Shafts in a pallet box often lean against its wall, where a robot's gripper can't get round them. One of the gripper's aluminium fingers therefore needs a prod that pushes the shaft clear first.

What it must do and fit:
- stand on the finger's end face, 51 × 40 mm, centred 22 mm from one short edge;
- be held by an M8 screw that comes through the finger and stands 10 mm out of that face;
- reach at least 55 mm beyond the face;
- enter a gap of 15 mm to a depth of 20 mm; above that the gap is 30 mm wide;
- push sideways with 200 N at its tip, thousands of times, against hard steel edges;
- be quick to replace when bent.

We need 1,500 a year, for use in coolant mist.

The pin rubs on steel edges, so it is C45, not aluminium like the finger. All its shapes are round, and it is turned from bar in three steps, 62 mm long in all.

The tip is 12 mm across and 24 mm long, so it enters the 15 mm gap with room to spare. At its root 200 N × 24 mm gives 28 MPa. The middle is 26 mm thick and follows the tip into the wider part of the gap.

The foot is 36 mm across and 10 mm thick. It just fits the finger's 40 mm width, and its wide edge keeps the pin from rocking when the tip is pushed.

An M8 thread, 18 mm deep, takes the screw's 10 mm with room below. One screw frees the pin. Both ends are chamfered 1 mm, so the tip slides in, and blackening slows rust.

CAD program (FreeCAD, mm):

```python
"""Finger pin."""

import FreeCAD as App
import Part
from FreeCAD import Vector

PITCH = {3: 0.5, 4: 0.7, 5: 0.8, 6: 1, 8: 1.25, 10: 1.5, 12: 1.75, 16: 2, 20: 2.5}
FINGER_PIN = ((36, 10), (26, 38), (12, 62))
TAP_RUN_OUT = 2  # in pitches


def steps(start, *runs, chamfer):
    """A turned piece from runs (diameter, up to height), both ends chamfered outside."""
    cylinders, z = [], start
    for d, to in runs:
        cylinders.append(Part.makeCylinder(d / 2, to - z, Vector(0, 0, z)))
        z = to
    body = cylinders[0].multiFuse(cylinders[1:]).removeSplitter()
    ends = [e for e in body.Edges
            if isinstance(e.Curve, Part.Circle)
            and min(abs(e.CenterOfMass.z - start), abs(e.CenterOfMass.z - z)) < 1e-4]
    return body.makeChamfer(chamfer, ends)


def tapped(d, depth):
    """The room that a tapped hole takes, upwards from the origin."""
    pitch = PITCH[d]
    thread = Part.makeCylinder(d / 2, depth)
    core = Part.makeCylinder(d / 2 - pitch / 2, depth + TAP_RUN_OUT * pitch)
    return thread.fuse(core)


part = steps(0, *FINGER_PIN, chamfer=1)
part = part.cut(tapped(8, 18))

result = part
Part.show(result)
```
